- Job: one of two supports that hold the lower fixed pin of a scissor jack between the two side tubes of its base.
- Datum: the inner face of a side tube (S355, 75 mm high, 6 mm wall, outer corners rounded to 12 mm). The pin's axis is square to it, 31 mm above the underside of the base.
- Pin: hardened and tempered steel, 27.95 mm in diameter. It is pushed in through a 29 mm hole in the tube and must neither turn nor drift afterwards, yet come out for service.
- A moving link plate starts 39 mm from the datum.
- Load: up to 60 kN across the pin's axis, when the most that the relief valve allows is let down onto the jack's lower mechanical lock.
- Both supports must line up on one pin.
- Wet garage floor, road salt.
- 3,000 a year.

The support hangs off the tube's face, so it is a short, thick ring of S355, which welds readily to the tube. It is 50 mm across and 38 mm long, leaving 1 mm to the moving link.

With all 60 kN at the free end, the bending stress at the tube is 60,000 × 38 / 11,070 mm³, about 206 MPa. Only a fillet round the outside joins the ring to the tube, so it needs legs of 8 mm: its 5.6 mm throat has π × 25² × 5.6, about 11,000 mm³, and takes 207 MPa in bending, 218 MPa with the shear, of the 240 MPa or so that a fillet on S355 may carry. The lowest 6 mm of the ring stand over the tube's round corner, where the weld must also fill a gap of up to 1.6 mm. The pin bears on 28 × 38 mm at 56 MPa, so no bush is needed for a pin that stands still.

The ring is turned and welded on, and the pair is then reamed in line to 28 mm, because welding pulls the bores out of line. An M8 thread through the 11 mm wall takes a set screw that keeps the pin from drifting and lets it out again. With a flat end on a plain round pin it would not surely stop the turning. At the jack's rated load the cylinder and the links press on the pin with about 90 kN each, one against the other, and at a friction of 0.05 their bushes drag it round with 2 × 90,000 N × 0.05 × 14 mm, about 126 Nm. Two flat-ended screws, each pressing with some 10 kN, hold about 84 Nm at a friction of 0.15, and the load on the supports adds less than 30 Nm. So one of the two screws is an M8 × 12 with a dog point, 5.5 mm thick and 4 mm long, and the pin's designer is asked for a hole to take it, 6 mm wide and 5 mm deep, 24.3 mm from one end of the pin. Even without any friction the dog meets 126 Nm / 14 mm, or 9,000 N, which is about 380 MPa in shear on its 23.8 mm². A screw of hardness class 45H carries about twice that. The other screw stays flat-ended, because welding shifts the rings and two holes drilled beforehand would seldom meet both threads. The model below draws only the ring, whose thread takes either screw. The outside is powder coated.

The part in FreeCAD (millimetres):

```python
"""Foot boss. Z runs from the free end, beside the link, to the tube's face; Y points up."""

import FreeCAD as App
import Part
from FreeCAD import Vector

INSIDE = 180  # between the tubes
PLATE_T = 15
INNER_Y = 43.5
MAIN_PIN_D = 28
INNER_FACE = INNER_Y + PLATE_T / 2

BOSS_D, BOSS_L = 50, INSIDE / 2 - INNER_FACE - 1
THREAD_D, THREAD_L = 8, 15  # for the pin's set screw, dog-pointed in one ring of the two; runs out into the pin bore

boss = Part.makeCylinder(BOSS_D / 2, BOSS_L).cut(Part.makeCylinder(MAIN_PIN_D / 2, BOSS_L))
# starts inside the pin bore and ends 1 mm outside the boss
tapped = Part.makeCylinder(
    THREAD_D / 2, THREAD_L + 1, Vector(0, BOSS_D / 2 - THREAD_L, BOSS_L / 3), Vector(0, 1, 0)
)

result = boss.cut(tapped)
Part.show(result)
```
